A router's saddle, a vertical 25 mm steel plate, must be tied to two guide blocks on a rail that runs on top of the beam behind it. Each block needs one of these parts. Take the saddle's back face and the block's top as datums. The block's centre is 148.5 mm behind the saddle, and it has four M10 threads, 82 mm front to back and 62 mm along the rail; it is 112 mm long. The saddle rises 186 mm above the block's top and can be drilled anywhere there. A moving cable chain passes 218 mm behind the saddle. Should these two parts carry the whole head, each takes 3.4 kN. The block must not be forced out of line. Sixty a year are required.

The block's top and the saddle's back must meet at a true right angle, or tightening the screws would load the rail. Rolled angle is not square enough, so a 203.2 × 101.6 × 25.4 mm section is sawn to 114 mm and 3 mm is milled off both outer faces. They are drilled in the same set-ups.

That leaves legs of 200.2 and 98.6 mm, 22.4 mm thick. The long leg covers the block and stays 18 mm clear of the chain. With 3.4 kN at the block's centre, 126 mm from the upright leg, bending is 428 N m / 9,530 mm³ = 45 MPa.

Four 11 mm holes take the block's screws from above. The upright leg has four M10 threads, at ±27 mm and 37 and 83 mm up, so its screws go in from the saddle's open front.

The part in FreeCAD (millimetres):

```python
"""Top angle. Ties the saddle to a block of the top rail."""

import FreeCAD as App
import Part
from FreeCAD import Vector

T25 = 25.4
CLEARANCE = {3: 3.4, 4: 4.5, 5: 5.5, 6: 6.6, 8: 9, 10: 11, 12: 13.5, 16: 17.5}
GUIDE_HEIGHT, GUIDE_BOLT_W, GUIDE_BOLT_L = 48, 82, 62  # ISO 12090 size 35, flanged block
PAD_H = 15.5
TOP_RAIL_Y = 85
SADDLE_BACK = -PAD_H - GUIDE_HEIGHT
ANGLE_STOCK, ANGLE_SKIM, ANGLE_L = (203.2, 101.6, T25), 3, 114  # both seats are milled square
ANGLE = [side - ANGLE_SKIM for side in ANGLE_STOCK]
ANGLE_SCREWS = [(x, z) for x in (-27, 27) for z in (37, 83)]
UP = Vector(0, 0, 1)
FRONT = Vector(0, -1, 0)


def span(size, middle=0):
    return middle - size / 2, middle + size / 2


def corners(w, h):
    return [(x, y) for x in span(w) for y in span(h)]


def at_y(y, points):
    return [Vector(x, y, z) for x, z in points]


def at_z(z, points):
    return [Vector(x, y, z) for x, y in points]


def drill(shape, way, points, d, depth):
    """Holes into a face that looks along the way."""
    return shape.cut([Part.makeCylinder(d / 2, depth, point, way * -1) for point in points])


def clear(shape, way, points, m, depth):
    """Clearance holes for screws."""
    return drill(shape, way, points, CLEARANCE[m], depth)


TOP_BLOCK_SCREWS = [(x, TOP_RAIL_Y - SADDLE_BACK + y) for y, x in corners(GUIDE_BOLT_W, GUIDE_BOLT_L)]

reach, high, t = ANGLE
profile = [(0, 0), (reach, 0), (reach, t), (t, t), (t, high), (0, high), (0, 0)]
outline = Part.makePolygon([Vector(-ANGLE_L / 2, y, z) for y, z in profile])
angle = Part.Face(outline).extrude(Vector(ANGLE_L, 0, 0))
angle = clear(angle, UP, at_z(t, TOP_BLOCK_SCREWS), 10, t)
angle = drill(angle, FRONT, at_y(0, ANGLE_SCREWS), 10, t)

result = angle
Part.show(result)
```
